- The body of a 200 W frameless motor inside a robot's wrist; two per robot, 300 a year.
- Datum: its mounting face, on the motor's axis. It bolts there to a 6 mm wall with a 31 mm hole, through slots for M4 on a 44 mm square.
- Stator: 50 mm in diameter, from 9 to 32 mm behind the datum. A 4 mm lead leaves its side near the rear.
- Front bearing 698 (8 x 19 x 6 mm), from 3 to 9 mm behind the datum. It must be fixed toward the front.
- The rear bearing sits in an end shield with a 50 mm spigot, 3 mm long, and M4 screws on a 44 mm square.
- The air gap round the rotor is 0.5 mm.
- Room: 70 x 96 mm across, 44 mm long.
- The stator's heat must reach the wrist's housing.

An air gap of 0.5 mm leaves little for misalignment, so the stator's bore and the front bearing's seat are cut in one set-up from the rear. The same 50 mm bore centres the end shield.

The case is 6061-T6, which carries the stator's heat to the mounting face. It is milled from square bar: 56 mm across leaves 3 mm of wall at the flats, while the corners have room for M4 threads with about 4 mm of metal to the bore. Both ends use the same 44 mm pattern, 11 mm deep, so the 36 mm length keeps the two sets apart.

The stator is glued with 0.05 mm of room on diameter. The bearing stops against a shoulder with a 16 mm opening. A 5 mm notch, open to the rear, lets the stator slide in with its lead attached.

CAD program (build123d, mm):

```python
"""Motor case."""

from functools import cache
from build123d import *

MOTOR_SQUARE = 56
MOTOR_CASE_L = 36
MOTOR_BOLTS = 44
STATOR_D = 50
LEAD_NOTCH = (5, -27.5)
BEARING_FIT = 0.01
GLUE_GAP = 0.05
PITCH = {3: 0.5, 4: 0.7, 5: 0.8, 6: 1, 8: 1.25, 10: 1.5, 12: 1.75, 16: 1.5, 20: 1.5}
Z = Vector(0, 0, 1)


def raised(places, height):
    return [p * Pos(0, 0, height) for p in places]


def flipped(places):
    return [p * Rot(180, 0, 0) for p in places]


def corners(x, y, z=0):
    return [Pos(i * x / 2, j * y / 2, z) for j in (-1, 1) for i in (-1, 1)]


MOTOR_HOLES = corners(MOTOR_BOLTS, MOTOR_BOLTS)
SHIELD_HOLES = flipped(raised(MOTOR_HOLES, -MOTOR_CASE_L))
CUT = Mode.SUBTRACT


def disc(d, z0, z1, mode=Mode.ADD):
    with Locations((0, 0, (z0 + z1) / 2)):
        Cylinder(d / 2, abs(z1 - z0), mode=mode)


def outline(points, plane=Plane.XY):
    """A sketch through corners (u, v), or (u, v, radius) where they are rounded."""
    turn = sum(a[0] * b[1] - b[0] * a[1] for a, b in zip(points, points[1:] + points[:1]))
    with BuildSketch() as sketch:
        Polygon(*[p[:2] for p in (points if turn > 0 else points[::-1])], align=None)
        for u, v, radius in (p for p in points if len(p) > 2):
            fillet(sketch.vertices().sort_by_distance((u, v, 0))[0], radius)
    return plane * sketch.sketch


def rectangle(u0, u1, v0, v1, radius=0, plane=Plane.XY):
    return outline([(u, v, radius) if radius else (u, v) for u, v in ((u0, v0), (u1, v0), (u1, v1), (u0, v1))], plane)


def prism(sketch, axis, start, end, mode=Mode.ADD):
    extrude(Pos(axis * start) * sketch, end - start, dir=axis, mode=mode)


def turned(points, mode=Mode.ADD):
    """A body of revolution about z through corners (diameter, z)."""
    revolve(outline([(p[0] / 2, *p[1:]) for p in points], Plane.XZ), Axis.Z, mode=mode)


def blind(places, d, depth, core=None, deeper=0):
    """A hole into the joint face that ends in the drill's point."""
    core = core or d
    with BuildPart() as hole:
        turned([(0, 0), (d, 0), (d, -depth), *([(core, -depth)] if core < d else []), *([(core, -depth - deeper)] if deeper else []), (0, -depth - deeper - 0.18 * core)])
    with Locations(*places):
        add(hole.part, mode=CUT)


def tapped(places, d, depth):
    blind(places, d, depth, d - PITCH[d], 3 * PITCH[d])


def lead_in(part, *rims, size=0.3):
    """Chamfers the circular edges about z that are given as (diameter, z)."""
    edges = [e for e in part.edges().filter_by(GeomType.CIRCLE) for d, z in rims if abs(2 * e.radius - d) < 0.06 and (e.arc_center - Vector(0, 0, z)).length < 0.01]
    chamfer(edges, size)


def lead_notch():
    """Open to the motor case's back, so that the stator slides in with its lead lying in it."""
    return rectangle(STATOR_D / 2 - 5, MOTOR_SQUARE / 2 + 5, -LEAD_NOTCH[0] / 2, LEAD_NOTCH[0] / 2)


@cache
def make_motor_case():
    half = MOTOR_SQUARE / 2
    with BuildPart() as part:
        prism(rectangle(-half, half, -half, half, 5), Z, -MOTOR_CASE_L, 0)
        disc(STATOR_D + GLUE_GAP, -MOTOR_CASE_L, -9, CUT)
        disc(19 + BEARING_FIT, -9, -3, CUT)  # seat of a bearing 698
        disc(16, -3, 0, CUT)
        lead_in(part, (STATOR_D, -MOTOR_CASE_L), (19, -9), size=0.5)
        tapped(MOTOR_HOLES + SHIELD_HOLES, 4, 11)
        prism(lead_notch(), Z, -MOTOR_CASE_L, LEAD_NOTCH[1], CUT)
    return part.part


result = make_motor_case()
```
